A roll's core rests on steel wheels. This axle carries one that has no drive. Positions run along the axis from the pedestal's inner face; minus is towards the roll.

- Wheel: 130 mm diameter, bore 25 mm with an 8 mm keyway, from -95 to -70. It turns with the axle.
- Two ball bearings, 25 x 52 x 15 mm, at -65 to -50 and 35 to 50. Their inner rings turn. A loose sleeve keeps them apart.
- Wheel and bearings are clamped from the ends by 30 mm washers with M10 screws.
- Load at the wheel's middle: 3.4 kN across the axis. When a roll is pushed sideways, 1.5 kN acts along the axis at the wheel's rim.
- At most 90 degrees per second, indoors.
- 40 a year.

Everything sits on one axis, so the axle is turned from C45 bar, 144 mm long.

A collar of 32 mm diameter fills the 5 mm between wheel and bearing. Both are clamped against it, and it is small enough to touch only the bearing's inner ring. The bearing seat is 25.01 mm, a light press fit for rings that turn. The wheel's seat is 24.97 mm, so the wheel slides on over its key, in a slot 4 mm deep and 20 mm long.

Each end stops 0.5 mm inside the wheel or bearing, so the washers press on these and not on the axle. Both ends have an M10 thread, 20 mm deep.

At the near bearing the moment is 3.4 kN x 25 mm + 1.5 kN x 65 mm = 183 N m. On 25 mm that makes 120 MPa, which C45 bears.

The model, in CadQuery:

```python
"""Idle axle."""

import cadquery as cq

PITCH = {3: 0.5, 4: 0.7, 5: 0.8, 6: 1, 8: 1.25, 10: 1.5, 12: 1.75, 16: 2, 20: 2.5, 24: 3, 27: 3}
KEYS = {14: (5, 5, 3), 19: (6, 6, 3.5), 20: (6, 6, 3.5), 22: (8, 7, 4), 25: (8, 7, 4), 100: (28, 16, 10)}  # by shaft: width, height, depth; to DIN 6885, except 22, for which it has 6 x 6
LEAD_IN = 0.5
BEARING_BORE = 25
TIGHT_SHAFT = BEARING_BORE + 0.01  # k5 in the ring that turns; the ring that stands lies in H7
SHOULDER_D = 32
IDLE_AXLE = [(BEARING_BORE - 0.03, -94.5, -70), (SHOULDER_D, -70, -65), (TIGHT_SHAFT, -65, 49.5)]
AXLE_KEYS, AXLE_KEY_L = (-82.5, 75), 20


def tap(part, face, m, depth, pitch=None):
    """A blind thread; its core hole runs three pitches further."""
    pitch = pitch or PITCH[m]
    return part.faces(face).workplane().cboreHole(round(m - pitch, 1), m, depth, depth + 3 * pitch)


def turned(steps):
    """A shaft along z, built up step by step."""
    d, z0, z1 = steps[0]
    shaft = cq.Workplane("XY", origin=(0, 0, z0)).circle(d / 2).extrude(z1 - z0)
    for d, z0, z1 in steps[1:]:
        shaft = shaft.faces(">Z").workplane().circle(d / 2).extrude(z1 - z0)
    return shaft


def keyway(d, z, length):
    """A key's room, open toward +x in a shaft along z."""
    width, height, depth = KEYS[d]
    return cq.Workplane("YZ", origin=(d / 2 - depth, 0, z)).slot2D(length, width, 90).extrude(height)


piece = turned(IDLE_AXLE)

# a lead-in on each edge that stands out
piece = piece.faces("<Z or >Z").edges().chamfer(LEAD_IN)
piece = piece.edges(cq.selectors.RadiusNthSelector(-1)).chamfer(LEAD_IN)

piece = piece.cut(keyway(BEARING_BORE, AXLE_KEYS[0], AXLE_KEY_L))
piece = tap(piece, "<Z", 10, 20)
piece = tap(piece, ">Z", 10, 20)

result = piece
```
